This part carries a jumping robot's equipment and joins it by gas-tight passages. Datum: underside centre, z up.

- Below: a 2 mm retaining sheet, 96 mm disc with three flats at 30, pulling 415 N; a 6 mm fuel stem at (8.2, 10), shoulder z 7.5, on an 11 mm boss; two 7 mm spark sockets at (±9, -7), from z 4.5, over a boss 8 wide.
- Six valves, 23.4 x 7.9 x 12.2, each with two 2.6 mm spigots 7 apart: three for the legs' air, then one each for exhaust, oxygen and butane. A bar holds them, on screws at x ±28.5, z 15.
- Two flame arrestors, 3 x 3, in the outlets of the oxygen and butane valves.
- Pump, 15 x 36, nozzle 3.6.
- Oxygen cartridge, 22 x 88, with regulator, 19 x 33, on a 6 mm stem; between them a cock, 9.5 square and 13.5 long, and an elbow, 9.5 square and 11 long, with an 8 mm neck.
- Butane cell, 25 x 23 x 19, on a 6 mm stem; little vapour may wait before its valve.
- Circuit board screwed at x -33 and 21, y -5 and 14.
- Three M3 hose barbs.
- Pressures: air 0.5, oxygen 2, butane 3.5, charge and burnt gas 1 bar.
- Blows of 2,000 N on the walls' tops.
- A guard leaves 64 mm of height within 50 mm of the centre. Five a year.

Loose tubes to twelve valve spigots would fill the module, so the passages run inside the walls. I print the part in tough resin, because its channels can be flushed clean, and then ream every bore that takes an O-ring.

A round base of 102 mm carries walls on an 8 mm floor. The sheet's pocket is 2 mm deep and leaves 6 mm over it between the walls. Further pockets fit the bosses with 0.3 mm of play and so locate the module.

The six valves stand side by side at 8.2 mm pitch against a rear wall 12 mm thick, which holds their channels. Most are 3 mm wide; butane's is 1.5 mm, to hold little vapour. The spigots float in 3.2 mm ports, and O-rings in 5 mm bores seal and centre them. Only the oxygen and butane valves' outlets are 3 mm, to hold the arrestors that keep the flame from these valves.

A ring steadies the cartridge, and a bracket and saddle hold the regulator's line. The butane cell sits on a shelf between two snap arms. Four posts carry the board at z 33. A notch under the rear edge takes a blade for lifting the module off.

The part in CadQuery (millimetres):

```python
"""Core housing. Round base, walls, the cartridge's ring, and the channels that join pump, fuel, valves and outlets."""

from math import radians, tan
import cadquery as cq

LEGS = {"right": 0, "left": 120, "front": 240}
GLUE = 0.1  # bond line
PLAY = 0.3  # round printed pilots and in pockets
SHEET_CORNER = 2
DOME_H = 51
PAD_R, PAD_FLAT = 48, 30  # one sheet of mushroom-head fastener holds the core; it is cut back toward each arm, whose bending would peel it
PAD_T, PAD_SINK, SEAT_GAP = 2, 2, 0.5  # under a blow the core comes down on the seat before the sheet is crushed
FUEL_AT, FUEL_BOSS_D = (8.2, 10), 11  # the chamber's one port, for charge and exhaust
SPARK_AT, SPARK_PITCH, SPARK_BOSS_W = (0, -7), 18, 8
PILOT_H, PILOT_COLLAR = 6, 2  # the two bosses locate and clock the core, in collars that pass through the sheet
FUEL_HEX_H = 3
INSERT_L = 5
INSERT_RELIEF = 0.6
KNURL_D = 4.6  # over the knurl of an M3 insert
GASKET_FITTED = 0.5
OXYGEN_GASKET_D = 8
SEAT_Z = DOME_H
BOSS_TOP = SEAT_Z + PILOT_H
CORE_Z = SEAT_Z + 2 * PAD_T - PAD_SINK
BASE_R, BASE_T = 51, 4
FLOOR_T = 8  # between the walls
BASE_HOLE_D, BASE_HOLES = 3, ((20, -40), (-34, 0))
PRY_Y, PRY_W, PRY_H = 36, 10, 1.5  # a notch under the valve bar's left post, where a flat blade levers the core off its fastener
CORE_X, SIDE_T, SIDE_H, STEP_H, STEP_Y = 42, 4, 46, 34, (-6, 8)
FRONT_Y, FRONT_T, FRONT_H = -19, 4, 31
BANK_Y, BANK_H = (22, 34), 39  # the rear wall holds the channels
DUCT_D, DUCT_BEND, DUCT_Y, DUCT_LOW = 3, 2.5, 28, 5.8
BUTANE_DUCT_D = 1.5  # the 0.13 ml between the cell's flow valve and the butane valve holds 3 to 4% of a dose of 8 ml, as the vapour stands at 2.1 bar absolute at 20 °C
GALLERY_Y = 21.5  # the gas valves and the exhaust valve meet the chamber's duct here
ARRESTOR_D = 3
ARRESTOR_DEPTH = 7.2
ARRESTOR_BORE = 2.2
MANIFOLD_Y, MANIFOLD_H, OXYGEN_X = 2, 23, 20.5
TOWER_D, TOWER_H, SOCKET_D, SOCKET_L, SOCKET_GRIP = 12, 21, 7, 15, 0.2  # the spark sockets stand in the core, and plug on as it is pressed down
VALVE_H = 12.2
VALVE_PITCH = 8.2
PORT_D = 3.2
SPIGOT_D = 2.6
PORT_IN = 12
PORT_OUT = 19
SEAL_GAP = 1.2
GLAND_L, SEAL_LEAD, DRILL_POINT = 2.4, 0.4, 118  # their bores are reamed, with a mouth wider than the ring
STEM_D = 6
STEM_L = 5
GASES = ("oxygen", "butane")
VALVES = (*LEGS, "exhaust", *GASES)
VALVE_X = {name: (k - 2.5) * VALVE_PITCH for k, name in enumerate(VALVES)}
BAR_W = 8
BAR_SCREW_X = 28.5
BAR_Z = 15
LEG_OUTLETS = {"right": (26, 28.5), "left": (30, 35), "front": (22, 35)}
OUTLET_H = 41  # of the block that takes their inserts
BARB_THREAD = 3
PUMP_D = 15
PUMP_L = 36
PUMP_AT = (-45, 11, 19)
NOZZLE_D = 3.6
NOZZLE_L = 3.5
POCKET_X = -29  # the pump's pocket ends here
GAS_Y, GAS_Z = -32, 16
CARTRIDGE_D = 22
CARTRIDGE_X = 10
NECK_L = 9
RING_X, RING_D = (-38, -28), 29
LINER_GAP = 0.7
PIERCER_L = 18
COCK_W = 9.5
COCK_L = 13.5
ELBOW_L = 11
NUT_L = 3.5
BED_W, BED_BACK, BED_H = 7, 4, 19  # the cock's square body slides into this corner, which keeps its handle up and takes the nut's torque
REGULATOR_AT = (29, -13)
REGULATOR_D = 19
SADDLE_X, SADDLE_Y, SADDLE_H, SADDLE_PLAY = (29, 47), (-23.5, -2.5), 12, 0.2  # under the regulator
BRACKET_X, BRACKET_Y, BRACKET_Z = (37, 56), (-27, -19), (8, 22)  # the elbow's neck passes through it, which clocks the regulator and keeps it in its port
CHEEK_L, CHEEK_TIP, CHEEK_H = 6, 2.5, 18  # its cheek behind the elbow takes a blow on the cartridge's tail
CELL_X = 26.5
CELL_Y = (12, 35)
CELL_L = 25
CELL_H = 19
CELL_TOP = 51
CELL_Z = 46
CELL_PLAY = 0.2
CRADLE_L, CRADLE_T, SHELF_L, SHELF_T, GUSSET_T, HOOD_W = 9, 2, 16, 3, 5, 4  # a shelf with two cheeks, one of which hooks over the cell
CLIP_Z, CLIP_BARB, CLIP_NOSE, CLIP_LEAD = (37, 45), 0.6, 4, 0.8  # the cheeks run on as two arms that snap behind its end, bent by 0.7%
BOARD_Y = (-17, 17.5)
BOARD_Z = 33
POST_D, POSTS = 6, ((-33, -5), (-33, 14), (21, -5), (21, 14))
PILOT_D = 1.8
PILOT_L = 6
LEAD_NOTCH = (0, 15)  # the valves' leads cross the rear wall here
COCK_FROM = CARTRIDGE_X - NECK_L + PIERCER_L + GASKET_FITTED
NUT_X = COCK_FROM + COCK_L + GASKET_FITTED
ELBOW_X = NUT_X + NUT_L
INLET_X = ELBOW_X + ELBOW_L / 2
FUEL_STEM_Z = BOSS_TOP - CORE_Z + GASKET_FITTED + FUEL_HEX_H
FUEL_PORT_Z = FUEL_STEM_Z + SEAT_GAP
SOCKET_Z = BOSS_TOP - CORE_Z + SEAT_GAP


def block(x, y, z):
    """A box between two values on each axis."""
    size = [abs(b - a) for a, b in (x, y, z)]
    return cq.Workplane(origin=(min(x), min(y), min(z))).box(*size, centered=False)


def rod(start, way, d, length):
    return cq.Workplane(cq.Plane(start, normal=way)).circle(d / 2).extrude(length)


def turned(start, way, *profile):
    """A round solid along one of the axes, from pairs of depth and radius."""
    across = (way[1], way[2], way[0])
    return cq.Workplane(cq.Plane(start, way, across)).polyline([(0, 0), *profile]).close().revolve(360, (0, 0), (1, 0))


def port(mouth, way, d, depth, lead=0.4):
    """A hole with a lead-in."""
    return turned(mouth, way, (0, d / 2 + lead), (lead, d / 2), (depth, d / 2), (depth, 0))


def seal_bore(mouth, way, d, depth):
    """A reamed bore for an O-ring or a plug; it ends in the drill's point."""
    tip = depth + d / 2 / tan(radians(DRILL_POINT / 2))
    return turned(mouth, way, (0, d / 2 + SEAL_LEAD), (SEAL_LEAD, d / 2), (depth, d / 2), (tip, 0))


def seat_bosses(play=0):
    """Outline of the fuel boss and the electrodes' boss."""
    width = SPARK_BOSS_W + 2 * play
    return (
        cq.Workplane()
        .moveTo(*FUEL_AT).circle(FUEL_BOSS_D / 2 + play)
        .moveTo(*SPARK_AT).slot2D(SPARK_PITCH + width, width)
    )


def pad_outline(height, play=0):
    """The fastener sheet or its pocket: a disc with three flats, open round the two bosses."""
    openings = seat_bosses(PILOT_COLLAR + 2 * PLAY - play).extrude(height)
    flat = PAD_FLAT + play
    corner_y = flat * tan(radians(60))
    flats = (
        cq.Workplane()
        .polyline([(-2 * flat, 0), (flat, -corner_y), (flat, corner_y)])
        .close()
        .extrude(height)
    )
    return (
        cq.Workplane()
        .circle(PAD_R + play)
        .extrude(height)
        .intersect(flats)
        .edges("|Z")
        .fillet(SHEET_CORNER + play)
        .cut(openings)
    )


SPARK_POINTS = [(SPARK_AT[0] + side * SPARK_PITCH / 2, SPARK_AT[1]) for side in (-1, 1)]


def duct(*points, d=DUCT_D):
    """A channel with round bends."""
    path = cq.Wire.makePolygon(points).fillet(DUCT_BEND)
    start = cq.Plane(points[0], normal=cq.Vector(points[1]) - cq.Vector(points[0]))
    return cq.Workplane(start).circle(d / 2).sweep(path, transition="transformed")


SEAL_BORES = [
    *[((x, BANK_Y[1], z), (0, -1, 0), SPIGOT_D + 2 * SEAL_GAP, GLAND_L) for x in VALVE_X.values() for z in (PORT_IN, PORT_OUT)],
    ((PUMP_AT[0] + PUMP_L, *PUMP_AT[1:]), (1, 0, 0), NOZZLE_D + 2 * SEAL_GAP, GLAND_L),
    ((CELL_X, DUCT_Y, CELL_Z), (-1, 0, 0), STEM_D, STEM_L),
    ((*REGULATOR_AT, GAS_Z), (-1, 0, 0), STEM_D, STEM_L),
    ((*FUEL_AT, FUEL_PORT_Z), (0, 0, 1), STEM_D, STEM_L),
]
ARRESTOR_BORES = [((VALVE_X[gas], BANK_Y[1], PORT_OUT), (0, -1, 0), ARRESTOR_D, ARRESTOR_DEPTH) for gas in GASES]


def cell_cradle():
    """Shelf, gusset, cheeks and snap arms for the butane cell."""
    middle, half, floor = sum(CELL_Y) / 2, (CELL_Y[1] - CELL_Y[0]) / 2 + CELL_PLAY, CELL_TOP - CELL_H
    outer, end, under, hood = half + CRADLE_T, CELL_L + CELL_PLAY, floor - SHELF_T, CELL_TOP + CELL_PLAY
    barb = half - CELL_PLAY - CLIP_BARB
    gusset = (
        cq.Workplane("XZ")
        .polyline([(0, BASE_T), (GUSSET_T, BASE_T), (SHELF_L, under), (0, under)])
        .close()
        .extrude(-GUSSET_T)
    )
    arms = (
        cq.Workplane(origin=(0, 0, CLIP_Z[0]))
        .polyline([(0, half), (end, half), (end, barb), (end + 1, barb), (end + CLIP_NOSE, half + CLIP_LEAD), (end + CLIP_NOSE, outer), (0, outer)])
        .close()
        .extrude(CLIP_Z[1] - CLIP_Z[0])
        .mirror("XZ", union=True)
    )
    cradle = block((0, SHELF_L), (-outer, outer), (under, floor)).union(gusset)
    for side in (-1, 1):
        cradle = cradle.union(block((0, CRADLE_L), (side * half, side * outer), (floor, CLIP_Z[1])))
    return (
        cradle.union(arms)
        .union(block((0, CRADLE_L), (-half, -outer), (floor, hood)))
        .union(block((0, CRADLE_L), (HOOD_W - half, -outer), (hood, hood + CRADLE_T)))
        .translate((CELL_X, middle, 0))
    )


pump_x, pump_y, pump_z = PUMP_AT
pump_end, (front, rear), x = pump_x + PUMP_L, BANK_Y, VALVE_X
gas_x, gas_y = REGULATOR_AT
side_wall = (
    cq.Workplane("YZ", origin=(-CORE_X, 0, 0))
    .polyline([(FRONT_Y, 0), (rear, 0), (rear, SIDE_H), (STEP_Y[1], SIDE_H), (STEP_Y[0], STEP_H), (FRONT_Y, STEP_H)])
    .close()
    .extrude(SIDE_T)
)
housing = (
    cq.Workplane()
    .circle(BASE_R)
    .extrude(BASE_T)
    .union(block((-CORE_X, CELL_X), BANK_Y, (0, BANK_H)))
    .union(block((-CORE_X, gas_x), (FRONT_Y, FRONT_Y + FRONT_T), (0, FRONT_H)))
    .union(block((-CORE_X, OXYGEN_X), (FRONT_Y, front), (0, FLOOR_T)))
    .union(side_wall)
    .union(block((-CORE_X, POCKET_X), (BOARD_Y[1] + 0.5, rear), (pump_z, OUTLET_H)))
)

# Pump pocket, its cradle and socket, the gas manifold, the spark sockets' towers and the regulator's pillar
housing = (
    housing
    .union(block((POCKET_X, pump_end), (pump_y - 6, front), (0, pump_z - 5)))
    .union(block((-CORE_X, POCKET_X), (pump_y - PUMP_D / 2 - 2, front), (0, pump_z + PUMP_D / 2 + 2)))
    .union(block((pump_end, 0), (pump_y - 6, front), (0, pump_z + 6)))
    .union(block((0, CELL_X), (MANIFOLD_Y, front), (0, MANIFOLD_H)))
    .union(block((OXYGEN_X - 3.5, OXYGEN_X + 4), (FRONT_Y, front), (0, MANIFOLD_H)))
    .union(block((OXYGEN_X, gas_x), (FRONT_Y, gas_y + 7), (0, MANIFOLD_H)))
)
for point in SPARK_POINTS:
    housing = housing.union(rod((*point, 0), (0, 0, 1), TOWER_D, TOWER_H))

# The regulator's saddle, the elbow's bracket and the cock's bed
(near, far), (face, back), cheek = BRACKET_X, BRACKET_Y, ELBOW_X + ELBOW_L + SADDLE_PLAY
bracket = (
    cq.Workplane(origin=(0, 0, BRACKET_Z[0]))
    .polyline([(near, back), (near, face), (cheek, face), (cheek, face - CHEEK_L), (cheek + CHEEK_TIP, face - CHEEK_L), (far, face), (SADDLE_X[1], back)])
    .close()
    .extrude(CHEEK_H - BRACKET_Z[0])
)
flank, floor = GAS_Y + COCK_W / 2 + SADDLE_PLAY, GAS_Z - COCK_W / 2 - SADDLE_PLAY
bed = (
    cq.Workplane("YZ", origin=(COCK_FROM + 1, 0, 0))
    .polyline([(flank - BED_W, 0), (FRONT_Y, 0), (FRONT_Y, floor), (flank + BED_BACK, BED_H), (flank, BED_H), (flank, floor), (flank - BED_W, floor)])
    .close()
    .extrude(COCK_L - 2)
    .faces("<X")
    .edges()
    .filter(lambda edge: edge.Center().y < flank + GLUE and floor - GLUE < edge.Center().z < BED_H - GLUE)
    .chamfer(0.8)
)
housing = (
    housing
    .union(block(SADDLE_X, SADDLE_Y, (0, SADDLE_H)))
    .union(bracket)
    .union(block((near, cheek), (face, SADDLE_Y[0] + 0.5), BRACKET_Z))
    .union(block((near, SADDLE_X[1]), (face, back), (0, BRACKET_Z[0])))
    .union(bed)
    .cut(rod((gas_x, gas_y, GAS_Z), (1, 0, 0), REGULATOR_D + SADDLE_PLAY, far - gas_x))
    .cut(port((INLET_X, face, GAS_Z), (0, 1, 0), OXYGEN_GASKET_D + PLAY, gas_y - face))
)

# The butane cell's socket and cradle, and the posts of the valves' bar and of the board
housing = housing.union(block((LEAD_NOTCH[1], CELL_X), BANK_Y, (BANK_H, CELL_TOP))).union(cell_cradle())
for side in (-1, 1):
    housing = housing.union(block((side * (BAR_SCREW_X - 3), side * (BAR_SCREW_X + 3)), (rear, rear + VALVE_H), (0, BAR_Z + BAR_W / 2)))
for point in POSTS:
    housing = housing.union(rod((*point, BASE_T), (0, 0, 1), POST_D, BOARD_Z - BASE_T))
ring_l = RING_X[1] - RING_X[0]
housing = (
    housing
    .union(block((-CORE_X, POSTS[0][0]), (POSTS[0][1] - 1.5, POSTS[0][1] + 1.5), (0, FRONT_H)))
    .union(rod((RING_X[0], GAS_Y, GAS_Z), (1, 0, 0), RING_D, ring_l))
    .union(block(RING_X, (GAS_Y - 7, FRONT_Y), (0, GAS_Z)))
    .cut(port((RING_X[0], GAS_Y, GAS_Z), (1, 0, 0), CARTRIDGE_D + 2 * LINER_GAP, ring_l, 0.5))
    .cut(rod((RING_X[1], GAS_Y, GAS_Z), (1, 0, 0), CARTRIDGE_D + 2 * LINER_GAP, -RING_X[1]))
)

# Underside: the blade's notch, and pockets for the fastener sheet, the seat's bosses, the fuel tube's hexagon and the spark sockets
housing = (
    housing
    .cut(block((-BAR_SCREW_X - PRY_W / 2, -BAR_SCREW_X + PRY_W / 2), (PRY_Y, BASE_R), (0, PRY_H)))
    .cut(pad_outline(PAD_SINK, PLAY))
    .cut(seat_bosses(PLAY).extrude(SOCKET_Z))
    .cut(port((*FUEL_AT, 0), (0, 0, 1), FUEL_BOSS_D + 2 * PLAY, FUEL_PORT_Z, 0.6))
)
for point in SPARK_POINTS:
    housing = housing.cut(port((*point, SOCKET_Z), (0, 0, 1), SOCKET_D - SOCKET_GRIP, SOCKET_L))
    housing = housing.cut(rod((*point, 0), (0, 0, 1), DUCT_D, TOWER_H))
for point in BASE_HOLES:
    housing = housing.cut(rod((*point, 0), (0, 0, 1), BASE_HOLE_D, FLOOR_T + 1))
housing = (
    housing
    .cut(port((-CORE_X, pump_y, pump_z), (1, 0, 0), PUMP_D + PLAY, pump_end + CORE_X, 0.5))
    .cut(block((-CORE_X, POCKET_X), (pump_y - PUMP_D / 2 - 3, pump_y - 3), (FLOOR_T, pump_z - 2)))
    .cut(block(LEAD_NOTCH, BANK_Y, (BOARD_Z - 1, BANK_H)))
)
for point in POSTS:
    housing = housing.cut(port((*point, BOARD_Z), (0, 0, -1), PILOT_D, PILOT_L, 0.3))
for side in (-1, 1):
    housing = housing.cut(port((side * BAR_SCREW_X, rear + VALVE_H, BAR_Z), (0, -1, 0), PILOT_D, PILOT_L + 3, 0.3))

# Channels. Air: from the pump along the inlets of the three leg valves
nozzle = pump_end + NOZZLE_L
housing = housing.cut(
    duct((nozzle, pump_y, pump_z), (nozzle + 3, pump_y, pump_z), (nozzle + 3, pump_y, PORT_IN), (nozzle + 3, DUCT_Y, PORT_IN), (x["right"] - 2, DUCT_Y, PORT_IN))
)
# From each leg valve to its outlet in the side wall
for leg, (y, z) in LEG_OUTLETS.items():
    lane = max(y, front + 3.5)
    jog = [(POCKET_X + 1, lane, z), (POCKET_X - 5, y, z)] if lane != y else []
    housing = housing.cut(duct((x[leg], DUCT_Y, PORT_OUT - 2), (x[leg], DUCT_Y, PORT_OUT + 3), (x[leg], lane, z), *jog, (-CORE_X, y, z)))
# Oxygen and butane to their valves; the gallery from these and the exhaust valve to the fuel tube; exhaust
housing = housing.cut(
    duct((gas_x - STEM_L, gas_y, GAS_Z), (OXYGEN_X, gas_y, GAS_Z), (OXYGEN_X, 0, GAS_Z), (OXYGEN_X, front - 10, PORT_IN), (x["oxygen"], front, PORT_IN), (x["oxygen"], DUCT_Y + 1, PORT_IN))
)
fall, lane = LEAD_NOTCH[1] + 3, (x["oxygen"] + x["butane"]) / 2
butane = (CELL_X - STEM_L + 0.5, CELL_Z), (fall, CELL_Z), (fall, PORT_OUT + 8), (lane, PORT_OUT + 4), (lane, PORT_OUT - 2.5), (x["butane"], PORT_IN)
housing = housing.cut(duct(*[(along, DUCT_Y + 0.2, z) for along, z in butane], d=BUTANE_DUCT_D))
housing = housing.cut(duct((x["exhaust"], DUCT_Y + 1, PORT_OUT), (x["exhaust"], GALLERY_Y, PORT_OUT), (x["butane"] + 2, GALLERY_Y, PORT_OUT)))
for gas in GASES:
    housing = housing.cut(rod((x[gas], rear, PORT_OUT), (0, -1, 0), ARRESTOR_BORE, rear - GALLERY_Y))
housing = housing.cut(duct((*FUEL_AT, FUEL_PORT_Z + STEM_L), (*FUEL_AT, PORT_OUT), (FUEL_AT[0], GALLERY_Y, PORT_OUT), d=DUCT_D - PLAY))
housing = housing.cut(duct((x["exhaust"], DUCT_Y, PORT_IN + 2), (x["exhaust"], DUCT_Y, DUCT_LOW), (x["exhaust"], rear, DUCT_LOW)))

# Ports
for bore in (*SEAL_BORES, *ARRESTOR_BORES):
    housing = housing.cut(seal_bore(*bore))
for name, along in x.items():
    for z in (PORT_IN,) if name in GASES else (PORT_IN, PORT_OUT):  # a gas valve's outlet is its arrestor's bore
        housing = housing.cut(rod((along, rear, z), (0, -1, 0), PORT_D, rear - DUCT_Y))
housing = housing.cut(rod((pump_end, pump_y, pump_z), (1, 0, 0), NOZZLE_D + PLAY, NOZZLE_L))
for y, z in LEG_OUTLETS.values():  # resin doesn't melt: these inserts are set in epoxy, on a ledge
    housing = housing.cut(port((-CORE_X, y, z), (1, 0, 0), KNURL_D + GLUE, INSERT_L, 0.3))
    housing = housing.cut(rod((-CORE_X, y, z), (1, 0, 0), BARB_THREAD + PLAY, INSERT_L + INSERT_RELIEF))

result = housing
```
